A thruster's duct is carried by four slim supports that stand in the propeller's inflow. Please design the support; we need sixteen a year.

It stands on the thruster's nose, a cone of 18 degrees half angle, in an M4 thread square to the surface and 7.2 mm deep. The duct's inlet lip is a cone of the same angle, so the two surfaces are parallel where the support meets them, 46.6 mm apart. The lip is aluminium, 2.4 mm thick, with a 3.4 mm hole in line with the thread. You see its hollow side. The nose is 33.6 mm across at the thread, and the lip 122 mm at its hole.

Each support takes up to 16 N along the propeller axis, in both directions. The duct must stay centred: the blade tips run 1 mm from it. Pool water, and no access behind the nose's thread.

Since both surfaces are square to the support, a plain round rod with flat ends will do. I turn it from 6 mm bright 316 rod, which resists pool water without a coating.

One end has an M4 stud 6.5 mm long, which stops short of the thread's bottom so that the shoulder seats. A 1.5 mm relief lets it screw fully home. The other end has an M3 thread, 7 mm deep, for a screw through the lip.

The shoulder-to-end length is 46.55 mm. That is 0.07 mm short of the gap, because the rod's rim meets the hollow lip before its centre does.

The hollow lip touches the rod's rim only at the sides, so I don't count on it to keep that end from tipping fore and aft. Held at the nose alone, 16 N bends the rod by 16 x 47 = 0.75 N m, or 35 MPa in 6 mm. The stud's neck is only 3 mm thick, so the joint relies on clamping. On the round nose the flat shoulder bears only fore and aft of the stud, 2 to 3 mm from its axis, and stands 0.26 mm clear at the sides. The load bends the rod fore and aft too, so about 350 N keeps the shoulder's edge from lifting, and the M4 thread gives more.

The part in CadQuery (millimetres):

```python
"""Strut."""

import math
import cadquery as cq

PITCH = {3: 0.5, 4: 0.7, 5: 0.8, 6: 1, 12: 1.5, 24: 1.5}  # ISO metric; M12 and M24 are fine threads
RELIEF_R, RELIEF_W = {3: 1.15, 4: 1.5}, 1.5  # where a turned thread runs out
BODY_R = 28.5
CONE = 18
CONE_Z = 9
TAPER = math.tan(math.radians(CONE))
SHROUD_BORE_R = 59
SHROUD_Z = (54, 122)
INLET_L = 12
STRUT_R = 3
STRUT_STUD = 6.5
STRUT_L = (SHROUD_BORE_R - BODY_R + (SHROUD_Z[0] + INLET_L - CONE_Z) * TAPER) * math.cos(math.radians(CONE))


def turned(points):
    """A turned piece, from the (radius, z) points of its half section."""
    return cq.Workplane("XZ").polyline(points).close().revolve(360, (0, 0, 0), (0, 1, 0))


def tapped(top, m, length):
    """The cutter for a thread of that length, down from the top, in a hole drilled three pitches deeper."""
    r = round(m - PITCH[m], 1) / 2
    depth = length + 3 * PITCH[m] + 0.6 * r
    return turned([
        (0, top + 1),
        (m / 2, top + 1),
        (m / 2, top - length),
        (r, top - length),
        (r, top - depth + 0.6 * r),
        (0, top - depth),
    ])


STRUT_TOP = STRUT_L - 0.07  # its rim meets the hollow lip first
STRUT_STUD_END = [(1.5, -STRUT_STUD), (2, 0.5 - STRUT_STUD), (2, -RELIEF_W), (RELIEF_R[4], -RELIEF_W), (RELIEF_R[4], 0), (STRUT_R, 0)]

strut = turned([(0, -STRUT_STUD), *STRUT_STUD_END, (STRUT_R, STRUT_TOP), (0, STRUT_TOP)])
strut = strut.cut(tapped(STRUT_TOP, 3, 7))

result = strut
```
